Four stern thrusters of a survey vehicle stand on one level shelf across its tail, two above and two below. One shelf a year. Datum: centreline (x) and distance aft of the nose tip (y), in mm.

- Side frames: inner faces at x = ±976. Two girders, 20 thick, at x = ±260, slotted 20.4 high from y = 5,215 aft.
- A rounded tail tube meets the shelf at y = 5,455.
- Thruster feet, 190 × 150, centre on x = ±700, y = 5,295, on both faces. Each foot has four M12, offset from its centre in x, y. Upper feet: (−78, −45), (78, 45), (50, −35), (−50, 35). Lower feet: the same, mirrored in x.
- Two 10 mm dowels a side, shared by both feet: ±64 in x.
- Anode screws, M8: x = ±315 and ±545, y = 5,255.
- Each thruster pushes up to 4 kN, 282 from the shelf's middle, either way.

The worst case is an upper thruster pushing ahead while the one below pulls astern: 2 × 4 kN × 0.282 m = 2.26 kN m, which twists the shelf. The side frame is nearer than the girder and takes about 61 %, or 1.4 kN m. In a section 240 × 20 that makes 3 × 1.4 × 10⁶ / (240 × 20²) = 44 MPa of shear, which 6061-T6 bears. Beside the welds the plate softens to a yield of about 105 MPa, or 60 in shear, and still holds, by a factor of 1.4.

So the shelf is one plate, 1,950 × 240 × 20, laser-cut, drilled and tapped, with the dowel holes reamed to 10 H7, since the dowels are pressed in. It slides into the girders' slots and is welded to girders and side frames. The side frames stand 1,952 apart, and a plate of that full length would have no room between them; at 1,950 it has 1 mm at each end, which the welds fill.

The mirrored patterns give eight separate M12 holes on each side, so upper and lower feet never share a thread. Wire inserts protect these for repeated use. The dowel holes go right through, and one pair of dowels locates both feet. A 400 × 120 window saves weight between the girders.

CAD program (CadQuery, mm):

```python
"""Tail shelf."""

import cadquery as cq

LENGTH = 5582
HALF = 1000
TAIL_END = 5455
SKIN = 12
HEAVY, PLATE = 20, 12
BAY_OUT = HALF - SKIN - PLATE
WINDOW_R = 30
SHELF_Y = 5215
SHELF_END = BAY_OUT - 1  # room to slide in between the side frames; the welds fill it
ANODE_PITCH = 230
ANODE_SCREWS = [(way * ANODE_PITCH / 2, 0) for way in (-1, 1)]
ANODES = {"Nose shelf": (560, 890), "Wing collar": (430, 2440), "Tail shelf": (430, 5255)}  # bolted under these plates, on each side
STERN_X = 700
STERN = dict(outer=252.5, bore=213, length=208, bolts=238, tip=210, lip=10, edge=4)
FOOT_Z = -79
FOOT_BOLTS = [(way * u, way * v) for u, v in ((78, 45), (-50, 35)) for way in (1, -1)]  # staggered, so that the foot that lies upside down under the shelf has threads of its own
FOOT_DOWEL, FOOT_DOWELS = (10, 40), [(-64, 0), (64, 0)]  # they stay in the shelf, and stand out of both its faces


def anode_holes(plate):
    return [(ANODES[plate][0] + u, ANODES[plate][1] + v) for u, v in ANODE_SCREWS]


DUCT_Y = LENGTH - STERN["length"]
SHELF_DOWELS = [(side * STERN_X + u, DUCT_Y + FOOT_Z + v) for side in (-1, 1) for u, v in FOOT_DOWELS]
SHELF_BOLTS = [(side * STERN_X - up * u, DUCT_Y + FOOT_Z - v) for up in (1, -1) for side in (1, -1) for u, v in FOOT_BOLTS]


def pairs(points):
    return [(side * u, v) for u, v in points for side in (-1, 1)]


shelf = (
    cq.Workplane("XY")
    .moveTo(0, (SHELF_Y + TAIL_END) / 2)
    .rect(2 * SHELF_END, TAIL_END - SHELF_Y)
    .pushPoints(SHELF_BOLTS)
    .circle(12 / 2)  # their wire inserts are not drawn
    .pushPoints(SHELF_DOWELS)
    .circle(FOOT_DOWEL[0] / 2)
    .pushPoints(pairs(anode_holes("Tail shelf")))
    .circle(8 / 2)
    .extrude(HEAVY / 2, both=True)
)

window = (
    cq.Workplane("XY", origin=(0, (SHELF_Y + TAIL_END) / 2, 0))
    .box(400, TAIL_END - SHELF_Y - 2 * 60, 2 * HEAVY)
    .edges("|Z")
    .fillet(WINDOW_R)
)

result = shelf.cut(window)
```
